Design the moving rod of a ball-screw drive that swings a brace's hip or knee.

Datum: the ball nut's end face, where your part starts. The nut has a nose with an M16 × 1 thread, 8 mm long. The 12 mm screw shaft stands out through it, up to 130 mm beyond the datum when the drive is closed. At the other end comes a rod eye with an M10 shank and a jam nut; the jam nut bears on your part at 150.5 mm.

A fixed bronze bush with a 20 mm bore and a wiper ring guides it. With the drive closed, the bush covers 124 to 142 mm; the stroke is 122 mm. Axial force reaches 8,500 N when the brake holds. Lint and dust from clothing settle on it. Both threads must be tightened with a spanner. 800 a year.

It is a hollow piston rod. The screw needs a hole of more than 12 mm, so I bore it 13 mm and 132 mm deep, which leaves 2 mm beyond the screw's tip. The rest stays thick for 18 mm of M10 thread. The outside is 19.91 mm, for a free sliding fit in the bush.

The weakest section is at the M16 thread, with just under 2 mm of wall: 110 mm². There 8,500 N makes 77 MPa, so plain C45 is enough. The thread runs 2 mm deeper than the nut's nose, and its 15 mm core hole 2.5 mm further, so the tap can run out and the nose seats fully.

The piece is turned from bar and drilled and tapped from both ends. It is then ground centreless and hard chromed, since grit at the wiper would score bare steel.

Spanner flats, 17 mm across, take only the last 8 mm. They begin at 142.5 mm, just outside the bush when closed, so they never cut the bush or the wiper.

The part in build123d (millimetres):

```python
"""Push tube. M16 x 1 for the ball nut at z = 0, M10 for the rod eye at the top; the flats never enter the bush."""

import math
from build123d import *

ROD_CLOSED = 260
EYE_D = 10
EYE_NECK = 17.5
PUSH_FLATS = (17, 8)
NUT_L = 26
NUT_NOSE = (16, 8)
NUT_HOME = 66
PUSH_D = 20
PUSH_BORE = (13, 132)
PUSH_L = ROD_CLOSED - EYE_NECK - NUT_HOME - NUT_L


def edges_through(corners, closed=False):
    """Lines through corners (x, y), with an arc at each corner that names a radius (x, y, r)."""
    points, runs = [Vector(*c[:2]) for c in corners], []
    for k, (corner, here) in enumerate(zip(corners, points)):
        if len(corner) < 3:
            runs.append([here])
            continue
        back, on = (points[k - 1] - here).normalized(), (points[(k + 1) % len(points)] - here).normalized()
        half = math.radians(back.get_angle(on)) / 2
        cut = corner[2] / math.tan(half)
        runs.append([here + back * cut, here + (back + on).normalized() * corner[2] * (1 / math.sin(half) - 1), here + on * cut])
    edges = []
    for run, after in zip(runs, runs[1:] + [runs[0] if closed else None]):
        if len(run) == 3:
            edges.append(Edge.make_three_point_arc(*run))
        if after and (after[0] - run[-1]).length > 1e-6:
            edges.append(Edge.make_line(run[-1], after[0]))
    return edges


def upward(edges):
    face = Face(Wire(edges))
    return face if face.normal_at().Z > 0 else -face


def outline(corners):
    return upward(edges_through(corners, closed=True))


def slab(face, start, end, plane=Plane.XY, mode=Mode.ADD):
    extrude(plane.offset(start) * face, amount=end - start, dir=plane.z_dir, mode=mode)


def rounded(w, h, r, at=(0, 0)):
    return outline([(at[0] + a * w / 2, at[1] + b * h / 2, r) for a, b in ((1, 1), (-1, 1), (-1, -1), (1, -1))])


def turned(profile, plane=Plane.XZ, mode=Mode.ADD):
    """Revolves a profile of (diameter, z) corners about the plane's upright axis."""
    revolve(plane * outline([(c[0] / 2, *c[1:]) for c in profile]), Axis(plane.origin, plane.y_dir), mode=mode)


def flats(across, start, end):
    """For a spanner; they face +y and -y."""
    for way in (1, -1):
        slab(rounded(4 * across, across, 1, (0, way * across)), start, end, mode=Mode.SUBTRACT)


d, (bore, deep), (nose, length) = PUSH_D - 0.09, PUSH_BORE, NUT_NOSE
with BuildPart() as tube:
    turned([(nose, 0), (d - 0.8, 0), (d, 0.4), (d, PUSH_L - 1.2), (d - 1.2, PUSH_L), (EYE_D, PUSH_L), (EYE_D, deep + 0.5), (bore, deep), (bore, length + 4.5),
            (nose - 1, length + 4.5), (nose - 1, length + 2), (nose, length + 2)])
    flats(PUSH_FLATS[0], PUSH_L - PUSH_FLATS[1], PUSH_L)

result = tube.part
```
